- This is the load deck on one side of a sunk cable trough, in the middle leg of a pallet vehicle.
- Datum: vehicle centre; x along the leg, y across it. The deck surface is 4 above the supports.
- The trough's upright edge, 2 mm thick, runs from y = 30 to 32; the trough has no support of its own. A slot wall stands at y = 126 to 130, and nothing may stand out past 130.
- The leg ends at x = -700. The next deck panel starts at x = 216.
- M4 threads in the frame below: x = -675, -189 and 189, all at y = 80.
- Pallet feet 250 wide straddle both sides of the trough. An unevenly loaded foot puts about 0.8 kN on this side.
- The deck comes off together with the trough for cable work. Nothing may catch a sliding foot.
- Two per vehicle, 80 a year.

The slot wall supports the piece along its outer edge, and the frame at its three screws. Between these, the trough's upright, welded under the inner edge, stiffens it like a rib. A 4 mm S355 plate fills the height given.

It is laser cut, 915 × 100, with 2 mm corner radii. Its inner edge lies on the trough's upright edge and is welded there, so deck and trough lift off as one. Its outer edge ends flush with the slot wall at y = 130.

Three M4 countersunk screws hold it to the frame. Their heads sink 2.2 into the 4 mm plate, so a pallet's foot slides over them. The edges are broken before the powder coat, because hands lift it there.

The part in FreeCAD (millimetres):

```python
"""Deck strip. Two, welded on the trough, lift off once the fork carriage above them is run out and the cable chain is unscrewed from the trough.
Here y = 0 is the strip's middle line, at y = 80 in the vehicle, and its underside is on z = 0."""

import FreeCAD as App
import Part
from FreeCAD import Vector

SKIN_T = 2
PLATE_T = 4
CLEAR = {3: 3.4, 4: 4.5, 5: 5.5, 6: 6.6, 8: 9, 10: 11, 12: 13}
SINK = 2.24  # ISO 10642 head, in thread diameters
HALF = 700
INNER = HALF - SKIN_T
SLOT_IN = 130
MID_RIB_X = 166
FLANGE_HOLE = 23
EDGE_SCREW_X = INNER - FLANGE_HOLE
TROUGH_W = 60
TROUGH_X = (-690, 215)


def countersinks(shape, points, size, depth):
    """Countersunk holes down from points on a face that looks up."""
    sink_depth = (SINK * size - CLEAR[size]) / 2
    tools = []
    for point in points:
        tools.append(Part.makeCylinder(CLEAR[size] / 2, depth, point - Vector(0, 0, depth)))
        tools.append(Part.makeCone(CLEAR[size] / 2, SINK * size / 2, sink_depth, point - Vector(0, 0, sink_depth)))
    return shape.cut(tools)


def strip_screws():
    return [(x, 0) for x in (-EDGE_SCREW_X, -MID_RIB_X - FLANGE_HOLE, MID_RIB_X + FLANGE_HOLE)]


x = (-HALF, TROUGH_X[1])
width = SLOT_IN - TROUGH_W / 2
screws = strip_screws()

plate = Part.makeBox(x[1] - x[0], width, PLATE_T, Vector(x[0], -width / 2, 0))
plate = plate.makeFillet(2, [e for e in plate.Edges if e.BoundBox.ZLength > PLATE_T / 2])
plate = countersinks(plate, [Vector(*spot, PLATE_T) for spot in screws], 4, PLATE_T)

result = plate.removeSplitter()
Part.show(result)
```
